A soap pump refills through four 1.1 mm ports, spaced on a 4.4 mm circle in the flat roof of its cylinder, and this valve must close them from below. Take the roof's underside as zero. The roof is 1.2 mm thick with a 1.8 mm hole in its centre, by which the valve has to hold. The bore is 8 mm across at the roof; at the end of its stroke the piston's rod comes to 2.2 mm below it, and its lip surrounds the valve with an 8 mm opening. Above the roof there is room up to 12 mm. The valve must open at a suction of 5 to 10 kPa and stay shut at 40 kPa of pressure, and be tight enough when dry for the pump to draw air. It works in thin soap at 5 to 40 °C; 100,000 a year.

An umbrella does this in one piece with no spring: suction folds its rim down and pressure holds it against the roof. I press it in silicone, which keeps its spring in soap, and part the mould under the rim so that no flash lies on the sealing face.

The canopy is 7 mm across, so its rim seals outside the ports and still clears the piston's lip by 0.5 mm. It is moulded with the rim 0.3 mm above the roof's plane. Fitted, that becomes the preload that seals a dry pump; I estimate that it opens at 7 kPa, to be tested. The centre hangs 1.3 mm down, 0.9 short of the rod.

A 2 mm stalk fills the 1.8 mm hole, and a 2.8 mm bulb above the roof holds it. The tail, up to 8 mm above zero, is there to pull the bulb through.

The model, in CadQuery:

```python
"""Inlet valve. An umbrella under the inlet ports. It stays shut to about 7 kPa, so the dry pump draws air and primes itself."""

import cadquery as cq

WALL = 1.2
PLAY = 0.2
STRETCH = 0.1
LEAD_IN = 0.4
UMBRELLA_R = 3.5
UMBRELLA_H = 1.3
UMBRELLA_SET = 0.3
STALK_R = 0.9
BULB_R = 1.4
TAIL_L = 8
LIP_EDGE = 0.3
FLAP_T = 0.6

profile = (
    cq.Sketch()
    .polygon([
        (0, -UMBRELLA_H), (BULB_R, -UMBRELLA_H), (UMBRELLA_R, UMBRELLA_SET - FLAP_T), (UMBRELLA_R, UMBRELLA_SET),
        (UMBRELLA_R - LIP_EDGE, UMBRELLA_SET), (BULB_R, -FLAP_T), (BULB_R, 0), (STALK_R + STRETCH, 0),  # canopy, shoulder
        (STALK_R + STRETCH, WALL), (BULB_R, WALL + 0.1), (BULB_R, WALL + 0.6),  # bulb
        (STALK_R - PLAY, WALL + 2), (STALK_R - LEAD_IN, TAIL_L), (0, TAIL_L),  # tail, to pull the bulb through
        (0, -UMBRELLA_H)])
    .vertices(cq.selectors.NearestToPointSelector((BULB_R, -UMBRELLA_H, 0)))
    .fillet(2)
    .reset()
)

result = cq.Workplane("XZ").placeSketch(profile).revolve(360, (0, 0, 0), (0, 1, 0))
```
